Design the fixed foot of a robot arm. It carries the turning drive and shelters the cables that wind round it. Datum: turning axis at the mounting face, z up, y to the rear.

- Mounting: M16 threads on a 260 mm square, round a 200 mm hole on the axis; 16 mm dowels at (±132, -100).
- Drive: 160 mm flange seated at z = 164, 134 mm spigot, sixteen M6 screws on a 148 mm circle, body reaching down to z = 128. It is full of grease.
- Turning head: 304 mm across, underside at z = 187, sealed by a ring stretched over 282 mm at z = 179.
- Cables: a 21 mm bundle loops round the axis at 121 mm radius and must be replaceable with the head on. Its bend never comes between 60° and 205° from the x axis; there a shelf and a rest carry its upper leg.
- Cable fittings: slide sheet on the floor, three M4 at 95 mm radius and -156°, -60° and 34°; shelf seated at z = 150, two M4 at 120.5 mm radius and 134° and 190°; rest, two M5 at (±8, 111, 115); clip, M6 at (0, 106, 46); earth, M5 at (0, 106, 82).
- Pins: 4 mm at (0, 74, 164) to clock the drive; 5 mm at (0, -157, 178) to set the axis to zero.
- Plug plate: 192 x 170 mm, centred at z = 91, against y = 262.
- Stop block: 70 mm wide, sole at (0, 97, 130), two M10 screws 46 mm apart, up to 28 kN sideways.
- Tipping 2,500 N m; twist 570 N m from the drive, 2,700 N m when the stop is hit.
- 1,000 yearly.

Two jobs share one axis: a stiff post for the drive and a clear ring for the cables. I separate them into a column inside a drum and cast both in one piece of iron, which is stiff and cheap where weight does no harm. At this volume a sand pattern with two cores pays.

The column is 166 mm outside and 146 inside, a section modulus of about 180 cm³, so 2,500 N m gives 14 MPa. Against twist it has twice that modulus, so 2,700 N m on the stop gives 7.5 MPa of shear. A 10 mm web closes it under the drive and holds the grease. The drum has 8 mm walls and a 272 mm bore, which leaves the bundle a 53 mm ring. At the rear, from z = 100 to 142, the stop block's corbel narrows it to 20 mm, less than the bundle, so the loop's legs pass above and below the corbel and its bend must stay out of that arc. A door through its rear wall opens into the plug box, so a hand can reach the loop.

The stop block drops into a milled slot on a corbel of the column, so the slot's sides take the sideways push and the screws only keep the block from tipping. The foot is 20 mm thick, spot-faced for the screws. Seats and threads are milled from four sides.

CAD program (build123d, mm):

```python
"""Base."""

import math
from collections import namedtuple
from functools import cache
from build123d import *

SIDE, FRONT, TOP = Plane.YZ, Plane.XZ, Plane.XY  # sketches in (y, z), (x, z) and (x, y); levels along +x, -y and +z
DRAFT = 1.2
LEAD = 0.5
Thread = namedtuple("Thread", "pitch core clear sink head key")
PIPE, UNION, GLAND = 9.7, 14, 25  # R 1/8, M14 x 1 and M25 x 1.5
THREADS = {3: Thread(0.5, 2.5, 3.4, 6.2, 5.5, 2.5), 4: Thread(0.7, 3.3, 4.5, 8, 7, 3), 5: Thread(0.8, 4.2, 5.5, 10, 8.5, 4), 6: Thread(1, 5, 6.6, 11, 10, 5),
           8: Thread(1.25, 6.8, 9, 14, 13, 6), 10: Thread(1.5, 8.5, 11, 17.5, 16, 8), 12: Thread(1.75, 10.2, 13, 20, 18, 10), 16: Thread(2, 14, 18, 26, 24, 14),
           PIPE: Thread(0.907, 8.8, 0, 0, 0, 5), UNION: Thread(1, 13, 14.5, 0, 0, 17), GLAND: Thread(1.5, 23.5, 0, 0, 0, 29), 32: Thread(1.5, 30.5, 0, 0, 0, 0)}
STAND_DOWEL = (16, 24)
HOME_PIN = 5
Diamond = namedtuple("Diamond", "d length shank shank_length land")
CASE_DOWEL = Diamond(6, 7, 4, 6, 1)
Motor = namedtuple("Motor", "frame pilot pilot_l pcd screw flange stator brake length cap shaft shoulder reach key end_screw plug")
MOTOR_750 = Motor(80, 70, 3, 90, 6, 8, 68, 100, 126, 56, 16, 8, 32, 5, 5, 21)
Cycloid = namedtuple("Cycloid", "flange body carrier length start thick pcd count screw inner_pcd inner_step inner_screw module teeth motor gap wall clock lean")
RV1 = Cycloid(160, 134, 122, 62, 12, 14, 148, 16, 6, 96, 24, 10, 1, 46, MOTOR_750, 55, 26, 0, 0)
SPIGOT = 10
CASE_STEP = 8
BASE_SIDE, BASE_T, BASE_BOLTS, BASE_CORNER, SPOT_D = 300, 20, 260, 20, 33
DOWELS_16, DOWELS_12 = [(-132, -100), (132, -100)], [(102, -132)]
DRUM, DRUM_BORE, DRUM_TOP, RIM, RIM_H, FLOOR = 288, 272, 184, 300, 12, 12
COLUMN, COLUMN_BORE, COLUMN_WEB = 166, 146, (112, 122)
TURN_FACE = 190  # output face of the turning drive
COLUMN_TOP = TURN_FACE - RV1.start - RV1.thick
BOX_HALF, BOX_BACK, BOX_Z, BOX_WALL, BOX_RIM = 97, 262, (4, 178), 8, 15
CABLE_DOOR = (-82, 50, 168)  # x from, x to, top; a hand reaches through it to the head's sole
BUTTRESS_FACE, BASE_EARTH_Z = 106, 82  # on the column, behind the cable door
BUTTRESS = [(36, COLUMN_BORE / 2, 0), (17, BUTTRESS_FACE, 12)]
CORBEL_FACE, CORBEL_Z = 111, (100, 142)  # the head of the buttress, slotted for the stop block
CORBEL = [(66, 46, 0), (60, 94, 10), (36, CORBEL_FACE, 10)]
STOP_BLOCK = (70, 24)
STOP_BLOCK_AT = (0, 97)
STOP_BLOCK_Z = (130, 150, 164)
STOP_BLOCK_SCREWS = 46
OUTLET_X, OUTLET_Z, OUTLET_RIB, OUTLET_WAY, WEEP, WEEP_AT = -56, 10, 22, 10, 6, (-66, 66)  # the turning drive's grease outlet and the drain of the cable ring
TURN_SEAL, TURN_SEAL_Z = (282, 295), 179  # V-ring on the rim
GLIDE_SCREW_R = 95
GLIDE_SCREWS = (-156, -60, 34)
SHELF = (222, 260)
SHELF_T = 9.53
SHELF_Z = 159.5
SHELF_TURN = 162
SHELF_SCREWS = 56
SHELF_LUG = (16, 16)
REST_SCREWS = [(-8, 115), (8, 115)]
BASE_MARK = (-165, -138, 156, 178)
BASE_MARK_X = (-16, 16)
TURN_HOME = (0, -157)
PANEL = (192, 170)
PANEL_Z = 91
FLOOR_CLIP_Z = 46
CUT, KEEP, ASIDE = Mode.SUBTRACT, Mode.INTERSECT, Mode.PRIVATE


def polar(radius, degrees, at=(0, 0)):
    return at[0] + radius * math.cos(math.radians(degrees)), at[1] + radius * math.sin(math.radians(degrees))


def ring(pcd, count, start=None, at=(0, 0)):
    """A bolt circle; it straddles the axes unless start is given."""
    return [polar(pcd / 2, (180 / count if start is None else start) + 360 * k / count, at) for k in range(count)]


def corners(size, at=(0, 0)):
    return [(at[0] + a * size[0] / 2, at[1] + b * size[1] / 2) for a, b in ((-1, -1), (1, -1), (1, 1), (-1, 1))]


def outline(points):
    """A sketch through corners (a, b) or (a, b, radius)."""
    with BuildSketch() as sketch:
        with BuildLine():
            Polyline(*[p[:2] for p in points], close=True)
        make_face()
        for p in points:
            if len(p) > 2 and p[2]:
                fillet(sketch.vertices().sort_by_distance((p[0], p[1], 0))[0], p[2])
    return sketch.sketch.face()


def rounded(size, radius=0, at=(0, 0)):
    return outline([(*p, radius) for p in corners(size, at)])


def span(a0, a1, b0, b1, radius=0):
    return rounded((a1 - a0, b1 - b0), radius, ((a0 + a1) / 2, (b0 + b1) / 2))


def circle(d, at=(0, 0)):
    return Face(Wire.make_circle(d / 2)).moved(Pos(*at))


def wrap(circles):
    """The outline of a band laid anticlockwise round circles (a, b, radius); one of negative radius presses on it from outside."""
    pairs = list(zip(circles, circles[1:] + circles[:1]))
    normals = [math.degrees(math.atan2(q[1] - p[1], q[0] - p[0]) - math.acos((p[2] - q[2]) / math.dist(p[:2], q[:2]))) for p, q in pairs]
    with BuildSketch() as sketch:
        with BuildLine():
            for k, (p, q) in enumerate(pairs):
                turn = (normals[k] - normals[k - 1]) % 360 - (360 if p[2] < 0 else 0)
                ThreePointArc(*[polar(p[2], normals[k - 1] + turn * share, p) for share in (0, 0.5, 1)])
                Line(polar(p[2], normals[k], p), polar(q[2], normals[k], q))
        make_face()
    return sketch.sketch.face()


def prism(plane, sketch, start, end, mode=Mode.ADD):
    """Extrudes a sketch between two levels of a plane."""
    return extrude(plane.offset(start) * sketch, abs(end - start), dir=plane.z_dir * math.copysign(1, end - start), mode=mode)


def disc(plane, d, start, end, at=(0, 0), mode=Mode.ADD):
    return prism(plane, circle(d, at), start, end, mode)


def turned(plane, profile, at=(0, 0), mode=Mode.ADD):
    """Revolves a profile of (diameter, level) or (diameter, level, radius) about the plane's normal."""
    centre = plane.from_local_coords((*at, 0))
    half = Plane(centre, x_dir=plane.y_dir, z_dir=plane.x_dir) * outline([(p[0] / 2, *p[1:]) for p in profile])
    return revolve(half, Axis(centre, plane.z_dir), mode=mode)


def drafted(sketch, start, end, edge=0, draft=DRAFT):
    """A side sketch drawn along x with draft, and with its far edge rounded."""
    body = Solid.extrude_taper(sketch, (0, 0, abs(end - start)), draft)
    if edge:
        body = body.fillet(edge, body.faces().sort_by(Axis.Z)[-1].edges())
    return SIDE.offset(start) * (body if end > start else body.mirror(TOP))


def parted(sketch, sides, edge=0, parting=0):
    """The same, to both sides of a parting."""
    return drafted(sketch, parting, sides[0], edge).fuse(drafted(sketch, parting, sides[1], edge))


Holes = namedtuple("Holes", "plane level way points d depth thread thread_depth sink above through ream", defaults=(0, 0, 0, 0, False, 0))
Seat = namedtuple("Seat", "plane at d mouth floor")


def tapped(plane, level, way, points, size, depth, through=False):
    thread = THREADS[size]
    return Holes(plane, level, way, points, thread.core, depth if through else depth + 3 * thread.pitch, size, depth, through=through)


def bolted(plane, level, way, points, size, grip, above=0):
    """Clearance holes; the heads bear at the level, in counterbores that reach so far above it."""
    return Holes(plane, level, way, points, THREADS[size].clear, grip, sink=THREADS[size].sink if above else 0, above=above, through=True)


def plain(plane, level, way, points, d, depth):
    return Holes(plane, level, way, points, d, depth, through=True)


def reamed(plane, level, way, points, d, depth, through=False):
    return Holes(plane, level, way, points, d - (0.5 if d > 13 else 0.2), depth if through else depth + 1, 0, depth, through=through, ream=d)


def sunk_end(dowel):
    """Diameter and length of the end that is pressed in."""
    return (dowel.shank, dowel.shank_length) if isinstance(dowel, Diamond) else (dowel[0], dowel[1] / 2)


def dowelled(plane, level, way, points, dowel):
    d, length = sunk_end(dowel)
    return reamed(plane, level, way, points, d, length + 0.5)


def earth_point(plane, level, way, at):
    """An M5 thread in a bare spot face."""
    return tapped(plane, level - 2 * way, way, [at], 5, 9)._replace(sink=13, above=3)


def spot_faced(holes, d, above=6):
    return holes._replace(sink=d, above=above)


def port(plane, level, way, at, depth, size=PIPE):
    """A grease way with the thread for its plug."""
    return Holes(plane, level, way, [at], THREADS[size].core, depth, size, min(depth, 10), through=True)


def spots(holes, lift=0):
    """The mouth of each hole, with z out of the work."""
    plane = holes.plane
    return [Plane(plane.from_local_coords((*p, holes.level + holes.way * lift)), x_dir=plane.x_dir, z_dir=plane.z_dir * holes.way).location for p in holes.points]


def drill(*groups):
    tools = []
    for h in groups:
        mouth = h.thread or h.ream or h.d
        profile = [(0, h.above), (h.sink, h.above), (h.sink, 0), (mouth, 0)] if h.sink else [(0, 1), (mouth, 1)]
        if 0 < h.thread_depth < h.depth:
            profile += [(mouth, -h.thread_depth), (h.d, -h.thread_depth)]
        profile += [(profile[-1][0], -h.depth), (0, -h.depth - (0 if h.through else h.d / 2 / math.tan(math.radians(70))))]
        tool = turned(TOP, profile, mode=ASIDE).solid()
        tools += [tool.moved(spot) for spot in spots(h)]
    add(tools, mode=CUT)


def bore(*seats):
    for s in seats:
        way = math.copysign(LEAD, s.floor - s.mouth)
        turned(s.plane, [(0, s.mouth - way), (s.d + 4 * LEAD, s.mouth - way), (s.d, s.mouth + way), (s.d, s.floor), (0, s.floor)], s.at, CUT)


def both_sides(half):
    return half + [(-a, *rest) for a, *rest in half[::-1]]


def shifted(point, by):
    return point[0] + by[0], point[1] + by[1]


PANEL_SCREWS = corners((PANEL[0] - 14, PANEL[1] - 14)) + [(0, s * (PANEL[1] / 2 - 7)) for s in (-1, 1)] + [(s * (PANEL[0] / 2 - 7), 0) for s in (-1, 1)]
STOP_BLOCK_HOLES = {"base": bolted(TOP, STOP_BLOCK_Z[0] + 9.5, 1, ring(STOP_BLOCK_SCREWS, 2, 0, STOP_BLOCK_AT), 10, 9.5, 11)}
BASE_HOLES = {
    "foot": Holes(TOP, BASE_T - 1, 1, corners((BASE_BOLTS, BASE_BOLTS)), THREADS[16].clear, BASE_T - 1, sink=SPOT_D, above=4, through=True),
    "large dowel": reamed(TOP, 0, -1, DOWELS_16, STAND_DOWEL[0], BASE_T + 3, True),
    "small dowel": reamed(TOP, 0, -1, DOWELS_12, 12, BASE_T + 3, True),
    "reducer": tapped(TOP, COLUMN_TOP, 1, ring(RV1.pcd, RV1.count), RV1.screw, 13),
    "reducer dowel": dowelled(TOP, COLUMN_TOP, 1, [(0, RV1.pcd / 2)], CASE_DOWEL),
    "glide": tapped(TOP, 0, -1, [polar(GLIDE_SCREW_R, a) for a in GLIDE_SCREWS], 4, FLOOR, True),
    "weep": plain(TOP, 0, -1, [WEEP_AT], WEEP, FLOOR),
    "stop": tapped(TOP, STOP_BLOCK_Z[0], 1, STOP_BLOCK_HOLES["base"].points, 10, 18),
    "shelf": spot_faced(tapped(TOP, SHELF_Z - SHELF_T, 1, [polar(sum(SHELF) / 4, SHELF_TURN + side * SHELF_SCREWS / 2) for side in (-1, 1)], 4, 9), 26, 3),
    "rest": tapped(FRONT, -CORBEL_FACE, -1, REST_SCREWS, 5, 13),
    "clip": tapped(FRONT, -BUTTRESS_FACE, -1, [(0, FLOOR_CLIP_Z)], 6, 11),
    "earth": earth_point(FRONT, -BUTTRESS_FACE - 2, -1, (0, BASE_EARTH_Z)),
    "home": reamed(TOP, BASE_MARK[3], 1, [TURN_HOME], HOME_PIN, 10),
    "grease way": Holes(TOP, COLUMN_WEB[1], 1, [(OUTLET_X, 0)], OUTLET_WAY, COLUMN_WEB[1] - OUTLET_Z),
    "grease": port(SIDE, -BASE_SIDE / 2, -1, (0, OUTLET_Z), BASE_SIDE / 2 + OUTLET_X + 5)._replace(through=False),
    "panel": tapped(FRONT, -BOX_BACK, -1, [shifted(p, (0, PANEL_Z)) for p in PANEL_SCREWS], 6, 11),
}
BASE_SEATS = {"reducer": Seat(TOP, (0, 0), RV1.body, COLUMN_TOP, COLUMN_TOP - SPIGOT - 1)}


@cache
def base_skin():
    half, rise = BASE_SIDE / 2, BASE_SIDE / 2 * math.tan(math.radians(DRAFT))
    with BuildPart() as part:
        prism(TOP, outline([(-half, rise / 2 - half, BASE_CORNER), (0, -half - rise / 2), (half, rise / 2 - half, BASE_CORNER),
                            (half, half - rise / 2, BASE_CORNER), (0, half + rise / 2), (-half, half - rise / 2, BASE_CORNER)]), 0, BASE_T + rise)
        prism(FRONT, outline([(-half, 0), (half, 0), (half, BASE_T), (0, BASE_T + rise), (-half, BASE_T)]), -BASE_SIDE, BASE_SIDE, KEEP)
        turned(TOP, [(0, 1), (DRUM + 10, 1), (DRUM + 10, BASE_T - 1), (DRUM, BASE_T + 7, 12), (DRUM, DRUM_TOP - RIM_H - 5, 6), (RIM, DRUM_TOP - RIM_H, 3), (RIM, DRUM_TOP), (0, DRUM_TOP)])
        add(parted(span(*BASE_MARK, 5), BASE_MARK_X, 2))  # pad for the home mark
        box = outline([(-BOX_HALF, BOX_Z[0] + 2, 8), (0, BOX_Z[0]), (BOX_HALF, BOX_Z[0] + 2, 8), (BOX_HALF, BOX_Z[1] - 2, 8), (0, BOX_Z[1]), (-BOX_HALF, BOX_Z[1] - 2, 8)])
        prism(FRONT, box, -COLUMN / 2, -BOX_BACK)
    return part.part


@cache
def base_room():
    """The ring in which the harness rolls, the reducer's well and the connector box."""
    well, top, shelf = RV1.body - CASE_STEP / 2, DRUM_TOP + 40, BASE_HOLES["shelf"]
    with BuildPart() as box:
        prism(FRONT, span(BOX_WALL - BOX_HALF, BOX_HALF - BOX_WALL, BOX_Z[0] + BOX_WALL + 1, BOX_Z[1] - BOX_WALL - 1, 6), -COLUMN / 2, 18 - BOX_BACK)
        disc(TOP, DRUM, 0, top, mode=CUT)
        prism(FRONT, span(BOX_RIM - BOX_HALF, BOX_HALF - BOX_RIM, BOX_Z[0] + BOX_RIM + 1, BOX_Z[1] - BOX_RIM - 1, 10), 20 - BOX_BACK, -BOX_BACK - 40)
        prism(FRONT, span(*CABLE_DOOR[:2], FLOOR + 2, CABLE_DOOR[2], 8), 16 - BUTTRESS_FACE, -RIM / 2)
    with BuildPart() as part:
        turned(TOP, [(0, COLUMN_WEB[1]), (well, COLUMN_WEB[1], 4), (well, COLUMN_TOP), (COLUMN, COLUMN_TOP), (COLUMN, FLOOR, 5), (DRUM_BORE, FLOOR, 6), (DRUM_BORE, top), (0, top)])
        add(box.part)
        prism(TOP, outline(both_sides(BUTTRESS)), 0, CORBEL_Z[0], CUT)
        prism(TOP, flat(outline(both_sides(CORBEL)), circle(COLUMN_BORE)), *CORBEL_Z, CUT)
        for at in shelf.points:
            root = Vector(at).normalized() * DRUM / 2
            prism(TOP, wrap([(*at, SHELF_LUG[0] / 2), (root.X, root.Y, SHELF_LUG[0] / 2)]), shelf.level - SHELF_LUG[1], shelf.level + 2, CUT)
        disc(FRONT, 12, -BUTTRESS_FACE, -BUTTRESS_FACE - 2, (0, BASE_EARTH_Z), CUT)
        prism(SIDE, rounded((OUTLET_RIB, OUTLET_RIB), 8, (0, OUTLET_Z)), -DRUM / 2, -COLUMN_BORE / 2, CUT)
    return part.part


def column_room():
    with BuildPart() as part:
        turned(TOP, [(0, -40), (COLUMN_BORE, -40), (COLUMN_BORE, COLUMN_WEB[0], 8), (0, COLUMN_WEB[0])])
        prism(TOP, wrap([(-COLUMN / 2, 0, OUTLET_RIB / 2), (OUTLET_X, 0, OUTLET_RIB / 2)]), 1, COLUMN_WEB[1], CUT)
    return part.part


def stop_slot():
    return span(-STOP_BLOCK[0] / 2, STOP_BLOCK[0] / 2, STOP_BLOCK_AT[1] - STOP_BLOCK[1] / 2 - 1, CORBEL_FACE + 12, 5)


def flat(edge, *holes):
    """A blank: its outline less cut-outs, and less groups of round holes (diameter, places)."""
    with BuildSketch() as sketch:
        add(edge)
        for hole in holes:
            add([circle(hole[0], at) for at in hole[1]] if isinstance(hole, tuple) else hole, mode=CUT)
    return sketch.sketch.face()


with BuildPart() as part:
    add(base_skin())
    add([base_room(), column_room()], mode=CUT)
    prism(TOP, flat(circle(RIM + 2), circle(TURN_SEAL[0])), TURN_SEAL_Z, DRUM_TOP, CUT)
    prism(TOP, stop_slot(), STOP_BLOCK_Z[0], CORBEL_Z[1], CUT)
    bore(*BASE_SEATS.values())
    drill(*BASE_HOLES.values())

result = part.part
```
